Between knee and ankle, a toy robot's shin consists of two side plates. This part ties them together and covers the front of the knee. Datum in mm: knee axis; x rearward, y up, z across from the leg's middle.
- Side plates: inner faces at z ±15.6. Each has seats 3.7 across and 0.9 deep at (−8, −16.7) and (7, −17), with holes for 1.7 mm screws from outside.
- In front, the plates wrap round to z ±13.6, with their outer face at x −15.8, from y 10.5 to −15.3.
- The thigh's end turns between them: radius 13 about the knee axis, 30 wide. It swings rearward by up to 100°.
- The ankle's housing, radius 12, turns about y −33.5. It carries the shoe, whose toe cap comes up to about y −18 at x −16.5 when the toes are raised by their full 40°.
- On one leg, the robot's 6 N may act 27 to the side of the leg's middle.
- 40,000 a year.

Two plates alone could lean over like a parallelogram. The sideways moment is 6 N × 27 mm = 162 N mm, and with the plates about 35 mm apart it pushes one down and pulls the other up by some 5 N. The tie has to keep them square to each other meanwhile.

The part is therefore a front plate with a brace running back from it, in one ABS injection moulding. The brace is 1.8 mm thick and joins two cross bosses that reach from plate to plate. Their ends enter the seats by 0.9 mm and take screws from both sides. Brace and bosses pass through the gap between the round ends of thigh and ankle, and stay at least 0.5 mm clear of both, even with the knee bent by 100°.

The front plate's inner face lies 13.7 mm from the knee axis, 0.7 mm off the thigh. It can rise 10.5 mm above the axis because the thigh swings away from it. The mould parts in the middle of the leg, so each half forms its own screw holes.

The part in CadQuery (millimetres):

```python
"""Cuff. The front of the shin, with the brace that both sides are screwed to; z runs across the leg."""

import math
import cadquery as cq

SHIN = 33.5
DRAFT = 0.6
LEAD_IN = 0.3
CHEEK_IN = 15.6
PILOT = 1.3
BOSS = 3.6
SPIGOT = 0.9
CUFF_TOP, CUFF_LOW, CUFF_SAG = 10.5, -15.3, 2.2
CUFF_IN = 13.7
CUFF_OUT = 15.8
CUFF_CROWN = 0.7
CUFF_HALF = 13.5
SHIN_SCREWS = [(-8, -16.7), (7, -17)]


def post(spots, d, start, end, draft=DRAFT):
    """Round posts or holes, d across at height start, which open by the draft toward end."""
    length = abs(end - start)
    cone = cq.Solid.makeCone(
        d / 2,
        d / 2 + length * math.tan(math.radians(draft)),
        length,
        dir=cq.Vector(0, 0, math.copysign(1, end - start)),
    )
    return cq.Workplane("XY", origin=(0, 0, start)).pushPoints(spots).eachpoint(lambda loc: cone.moved(loc))


def pilots(spots, mouth, end, d=PILOT):
    """Cored holes for thread-forming screws, d across half way down, with a lead-in."""
    core = post(spots, d - abs(end - mouth) * math.tan(math.radians(DRAFT)), end, mouth)
    return core.add(post(spots, d, mouth + math.copysign(LEAD_IN, end - mouth), mouth, 30))


cuff = (
    cq.Workplane("XZ")
    .moveTo(-CUFF_OUT, -CUFF_HALF)
    .threePointArc((-CUFF_OUT - CUFF_CROWN, 0), (-CUFF_OUT, CUFF_HALF))
    .lineTo(-CUFF_IN - 0.15, CUFF_HALF)
    .lineTo(-CUFF_IN, 0)
    .lineTo(-CUFF_IN - 0.15, -CUFF_HALF)
    .close()
    .extrude(SHIN, both=True)
)
side = (
    cq.Workplane("YZ")
    .moveTo(CUFF_LOW, -CUFF_HALF - 1)
    .threePointArc((CUFF_LOW - CUFF_SAG, 0), (CUFF_LOW, CUFF_HALF + 1))
    .lineTo(CUFF_TOP - 0.2, CUFF_HALF + 1)
    .lineTo(CUFF_TOP, 0)
    .lineTo(CUFF_TOP - 0.2, -CUFF_HALF - 1)
    .close()
    .extrude(-2 * CUFF_OUT)
)
cuff = cuff.intersect(side)
cuff = (
    cuff.edges()
    .filter(lambda e: e.Center().y > CUFF_TOP - 1 and e.Center().x < -CUFF_OUT)
    .fillet(1.2)
)

(x0, y0), (x1, y1) = SHIN_SCREWS
brace = [
    (-CUFF_IN - 1, y0 + 5.5),
    (-CUFF_IN - 1, y0 + 3.3),
    (x0, y0 - 0.9),
    (x1, y1 - 0.9),
    (x1, y1 + 0.9),
    (x0, y0 + 0.9),
]
half = (
    cq.Workplane("XY")
    .polyline(brace)
    .close()
    .extrude(CUFF_HALF - 0.5, taper=DRAFT)
    .union(post(SHIN_SCREWS, BOSS, CHEEK_IN + SPIGOT, 0))
    .cut(pilots(SHIN_SCREWS, CHEEK_IN + SPIGOT, CHEEK_IN - 5.5))
)

result = cuff.union(half.mirror("XY", union=True))
```
